- Purpose: a fixing for cables that climb the inside walls of an air conditioner. Nylon ties up to 7 wide hold them.
- Datum: the steel wall's face. Most walls carry 10 mm of foam, which can be cut away round a foot but should otherwise stay whole.
- Cables run upright at nine places and level at the tenth. One bar may hold two side by side, 12.6 and 9 across with their axes 28 apart, or a bundle 16 across.
- Bars repeat about every 130 up the wall, so each bears only that length of cable, plus a fitter's tug.
- It is joined to the wall before painting. Ties are threaded later, from the front, with the foam in place.
- Indoor air, at times damp.
- Ten in each unit, 20,000 a year.

The tie has to pass behind the bar after the foam is on, and that sets the stand-off. The bar's face lies 16 from the wall and its back 14.5, which leaves 4.5 over the 10 mm foam.

The piece is a Z of 1.5 mm galvanised steel, 18 wide. A 20 foot is spot welded to the wall and needs only a small window in the foam. The arm reaches 75 past the step.

Five slots of 8 x 4 lie at 14 pitch. A tie goes down one and up the next, round a 10 wide bridge, so cables can sit at four places. The two cables named take bridges 28 apart. Each slot leaves 5 of metal at both edges.

With 20,000 a year the bars come from a progressive die. Rounded ends and tumbling keep edges off the cables.

CAD program (OpenSCAD, mm):

```openscad
// Cable bar.

$fn = 96;

T = 1.5;
CORNER = 3;  // radius, at both ends of the strip
BAR_L = 75;
BAR_W = 18;
BAR_FOOT = 20;
BAR_OFF = 16;
TIE_SLOT = [8, 4];
TIE_SLOTS = [10 : 14 : 69];
BEND = T;  // inside radius of the folds
eps = 0.01;

function arc(centre, r, from, to, steps = $fn / 4) =
    [for (i = [0 : steps])
        let (a = from + (to - from) * i / steps)
        centre + r * [cos(a), sin(a)]];

module oblong(size, r) {
    offset(r) offset(delta = -r) square(size, center = true);
}

// Section of the folded sheet, a little over length at both ends.
module folded() {
    low = [-T - BEND, T + BEND];
    high = [BEND, BAR_OFF - T - BEND];
    polygon(concat(
        [[-BAR_FOOT - eps, 0]],
        arc(low, BEND + T, -90, 0),
        arc(high, BEND, 180, 90),
        [[BAR_L + eps, BAR_OFF - T], [BAR_L + eps, BAR_OFF]],
        arc(high, BEND + T, 90, 180),
        arc(low, BEND, 0, -90),
        [[-BAR_FOOT - eps, T]]
    ));
}

// Outline from above, with the slots for the ties.
module outline() {
    difference() {
        translate([0, (BAR_L - BAR_FOOT) / 2])
            oblong([BAR_W, BAR_L + BAR_FOOT], CORNER);
        for (y = TIE_SLOTS)
            translate([0, y]) oblong(TIE_SLOT, 1);
    }
}

// A folded strip, spot welded by its foot; a tie passes two of the slots in its face.
module slotted_strip() {
    intersection() {
        rotate([90, 0, 90])
            linear_extrude(BAR_W + 2 * eps, center = true) folded();
        translate([0, 0, -eps])
            linear_extrude(BAR_OFF + 2 * eps) outline();
    }
}

slotted_strip();
```
